Needed: the plate that holds a robot's shoulder gears in mesh. Datum: the shoulder axis, x forward, y up.

- A bearing housing, 46 mm across, at the datum.
- Two servos on the outer side, with 28 mm horns at x = −69 and −117. Each has M2.5 threads at ±17 mm across, 22 and 44 mm below its horn, and stalls at 10 N m.
- On the inner side, a gear 94 mm over its tips on the datum. Its tooth force presses the housing against this plate with up to 950 N.
- A bridge for the pinions: M4 screws at (−93, 24), (−117, −36) and (−69, −36).
- Ties on the edges at y = 32 and −68, ending at x = −38; M3 screws at x = −175 and −65.
- A sheet guard wraps the gear from there, with M3 screws at (6, 50) from above and (50, −20) from the front.
- Lead clips: M3 at (−173, −33) and (−163, 12).
- Four a year, alike for left and right.

The gears run well only if their axes keep 69 and 48 mm. So one plate carries all three: 6 mm 6061-T6, laser-cut, with the housing's seat and the horns' seats bored afterwards. The horn seats are 28.1 mm, which centres each servo before its screws are tightened.

At stall, a servo's four screws share 10 N m at about 20 mm from their middle, or 124 N each. The housing's 950 N bears on its seat with 950 / (46 × 6) = 3.4 MPa.

Above and in front, the plate follows the gear at a distance of about 50 mm from the axis, some 3 mm outside the teeth. It closes the gear's side, and the guard lies on its edge.

Guard and ties screw into M3 threads in the edges, at mid-thickness. The bridge's and clips' threads go through, so the plate has no left or right.

CAD program (CadQuery, mm):

```python
"""Chest inner plate. Its nose walls the gears in and carries their guard."""

import math
import cadquery as cq

PITCH = {2: 0.4, 2.5: 0.45, 3: 0.5, 4: 0.7, 5: 0.8, 6: 1, 8: 1.25}  # ISO metric coarse
CLEAR = {2: 2.4, 2.5: 2.9, 3: 3.4, 4: 4.5, 5: 5.5, 6: 6.6, 8: 8.5}  # clearance drills
PLATE = 6
SIDES = (-1, 1)
LARGE = {"lug_x": 17, "lug_rows": (22, 44)}
HORN_SEAT_D = 28.1  # centres a horn in its plate or hub; in a plate it is greased, and the pinion's bearing takes the load
LUG_SCREW = 2.5
MODULE = 2
PINION_TEETH = 24
SHOULDER_TEETH = 45
SHOULDER_BRIDGE_FEET = [(0, 24), (-24, -36), (24, -36)]  # from midway between the pinions
SHOULDER_X = 235
SHOULDER_Z = 1118
PINION_X = [SHOULDER_X - MODULE * (SHOULDER_TEETH + PINION_TEETH) / 2 - k * MODULE * PINION_TEETH for k in (0, 1)]
CHEST_LOW = 1050
CHEST_HIGH = 1150
CHEST_REAR = 45
CHEST_TIE_FRONT = 197
CHEST_TIE_SCREW_X = (60, 170)
LOOM_CLIP_AT, ROLL_CLIP_AT = (62, 1085), (72, 1130)  # in the robot's x and z, like SHOULDER_X and SHOULDER_Z
HOUSING_D = 46
GUARD_R, GUARD_REAR, GUARD_FACET, GUARD_KNEE, GUARD_SLOPE = 50, -9, 21, -40, 18  # gear guard, from the shoulder axis
GUARD_SCREW_X = 6
GUARD_SCREW_Z = -20


def lugs(servo):
    """The four lug threads in each face of a servo. Its output is at the origin, its tail toward -y."""
    return [(s * servo["lug_x"], -row) for row in servo["lug_rows"] for s in SIDES]


def drill(body, points, d):
    """Through holes, square to the plate."""
    return body.cut(cq.Workplane("XY").pushPoints(points).circle(d / 2).extrude(PLATE))


def tap_blind(body, places, d, depth):
    """Blind threads in the plate's edges, each at a point and facing out, over a tap drill that goes three pitches further."""
    core, floor = (d - PITCH[d]) / 2, depth + 3 * PITCH[d]
    tool = (
        cq.Workplane("XZ")
        .polyline([(0, 0), (d / 2, 0), (d / 2, -depth), (core, -depth), (core, -floor), (0, -floor - 0.6 * core)])
        .close()
        .revolve(360, (0, 0, 0), (0, 1, 0))
        .val()
    )
    for point, out in places:
        body = body.cut(cq.Workplane(obj=tool.moved(cq.Location(cq.Plane(point, (0, 0, 1), out)))))
    return body


def outline_plate(*points):
    """A plate through (x, y, corner radius)."""
    body = cq.Workplane("XY").polyline([p[:2] for p in points]).close().extrude(PLATE)
    for x, y, radius in points:
        body = body.edges(cq.selectors.NearestToPointSelector((x, y, PLATE / 2))).fillet(radius)
    return body


PLATE_LOW, PLATE_HIGH = CHEST_LOW - SHOULDER_Z, CHEST_HIGH - SHOULDER_Z


def on_chest(x, z):
    return x - SHOULDER_X, z - SHOULDER_Z


BRIDGE_X = sum(PINION_X) / 2
GUARD_RISE = math.tan(math.radians(GUARD_SLOPE))
TIE_EDGE = CHEST_TIE_FRONT - SHOULDER_X

heel, step = GUARD_R - (GUARD_KNEE - PLATE_LOW) / GUARD_RISE, TIE_EDGE + 1
plate = outline_plate(
    (CHEST_REAR - SHOULDER_X, PLATE_LOW, 3),
    (heel, PLATE_LOW, 10),
    (GUARD_R, GUARD_KNEE, 5),
    (GUARD_R, GUARD_FACET - 1, 5),
    (GUARD_FACET - 1, GUARD_R, 5),
    (GUARD_REAR + 1, GUARD_R, 10),
    (step, GUARD_R - (GUARD_REAR + 1 - step) * GUARD_RISE, 2),
    (step, PLATE_HIGH, 1),
    (CHEST_REAR - SHOULDER_X, PLATE_HIGH, 3),
)
plate = drill(plate, [(0, 0)], HOUSING_D)
plate = tap_blind(plate, [((x - SHOULDER_X, y, PLATE / 2), (0, way, 0)) for x in CHEST_TIE_SCREW_X for y, way in ((PLATE_LOW, -1), (PLATE_HIGH, 1))], 3, 7)
plate = tap_blind(plate, [((GUARD_SCREW_X, GUARD_R, PLATE / 2), (0, 1, 0)), ((GUARD_R, GUARD_SCREW_Z, PLATE / 2), (1, 0, 0))], 3, 7)
plate = drill(plate, [(x - SHOULDER_X, 0) for x in PINION_X], HORN_SEAT_D)
plate = drill(plate, [(x - SHOULDER_X + u, v) for x in PINION_X for u, v in lugs(LARGE)], CLEAR[LUG_SCREW])
plate = drill(plate, [(BRIDGE_X - SHOULDER_X + u, v) for u, v in SHOULDER_BRIDGE_FEET], 4)
plate = drill(plate, [on_chest(*LOOM_CLIP_AT), on_chest(*ROLL_CLIP_AT)], 3)

result = plate
```
